On a robot's upper arm, a 32 mm conduit dives into the hollow casting at one end and comes out at the other. At both places it must be held, together with an 18 mm welding cable that stays outside. Robots built: 1,000 a year, with two of these on each.

Datum: the centre of four M5 threads on flat bosses, 40 mm apart along the conduit and 62 mm across.
- The casting's mouth is 42 mm wide and starts 12 mm behind the datum, running forward.
- Conduit axis: through a point 90 mm forward and 18 mm up, rising forward at 34°.
- Welding cable axis: parallel to it, through a point 75 mm forward and 40 mm up.
- Both are held by bought saddle clamps with two M4 holes 48 mm apart.
- The moving loop's pull is taken as 50 N at the clamps.

Both lines run parallel, one above the other, so a single sloping tongue can lie between them. The conduit's saddle hangs under it and the cable's sits on top, and the same two M4 screws hold both.

The part is one 2.5 mm steel sheet with one 34° bend. The foot is 56 × 76 mm, spans the casting's mouth and takes four M5 screws. The tongue is 60 mm wide, so the saddle screws' holes, 48 mm apart, keep 3.75 mm to each edge.

The conduit's axis lies 73 mm from the front pair of foot screws. There 50 N makes 3.6 N m, and the foot, 65 mm wide without the holes, sees 3.6 / 67.7 mm³ = 53 MPa, well inside what DC01 takes.

The inner bend radius equals the thickness. The blank is laser-cut and bent, then tumbled to take the edge off near the cables, and powder coated.

The model, in CadQuery:

```python
"""Conduit bracket. x runs forward and z up from the bosses' faces; the origin lies 4 mm forward of the brief's datum, which is at x = -4."""

import math
import cadquery as cq

CLEAR = {3: 3.4, 4: 4.5, 5: 5.5, 6: 6.6, 8: 9, 10: 11}
BRACKET_SCREWS = [(x, y) for x in (-24, 16) for y in (-31, 31)]
BRACKET_T, TONGUE_X, TONGUE_ANGLE, SADDLE_X, SADDLE_SPAN = 2.5, 32, 34, 86, 48
CONDUIT_D = 32


def saddle_holes(d):
    return [(0, side * max(SADDLE_SPAN, d + 14) / 2) for side in (-1, 1)]


K_FACTOR = 0.38  # every bend has an inner radius of one thickness


def allowance(angle, thickness):
    return math.radians(abs(angle)) * thickness * (1 + K_FACTOR)


t = BRACKET_T
wide = allowance(TONGUE_ANGLE, t)
bend_x = TONGUE_X - wide / 2  # where the bend begins
tongue_length = SADDLE_X + 9 - wide - bend_x

base = (
    cq.Workplane("XY")
    .polyline([(-32, -38), (24, -38), (24, -30), (bend_x, -30), (bend_x, 30), (24, 30), (24, 38), (-32, 38)])
    .close()
    .extrude(t)
    .edges("|Z").filter(lambda e: e.Center().x < -31).fillet(6)
    .edges("|Z").filter(lambda e: abs(e.Center().x - 24) < 0.1 and abs(e.Center().y) > 37).fillet(3)
    .edges("|Z").filter(lambda e: abs(e.Center().x - 24) < 0.1 and abs(e.Center().y) < 31).fillet(2)
    .faces(">Z").workplane(origin=(0, 0, 0))
    .pushPoints(BRACKET_SCREWS)
    .hole(CLEAR[5])
)

bend = (
    cq.Workplane("YZ", origin=(bend_x, 0, 0))
    .moveTo(0, t / 2)
    .rect(60, t)
    .revolve(TONGUE_ANGLE, (0, 2 * t), (-1, 2 * t))
)

# the tongue is made flat from the start of the bend, then folded up about the bend's axis
tongue = (
    cq.Workplane("XY", origin=(bend_x, 0, 0))
    .box(tongue_length, 60, t, centered=(False, True, False))
    .edges("|Z and >X").fillet(5)
    .faces(">Z").workplane(origin=(0, 0, 0))
    .pushPoints([(SADDLE_X - wide, y) for _, y in saddle_holes(CONDUIT_D)])
    .hole(CLEAR[4])
    .rotate((bend_x, 0, 2 * t), (bend_x, -1, 2 * t), TONGUE_ANGLE)
)

result = base.union(bend).union(tongue)
```
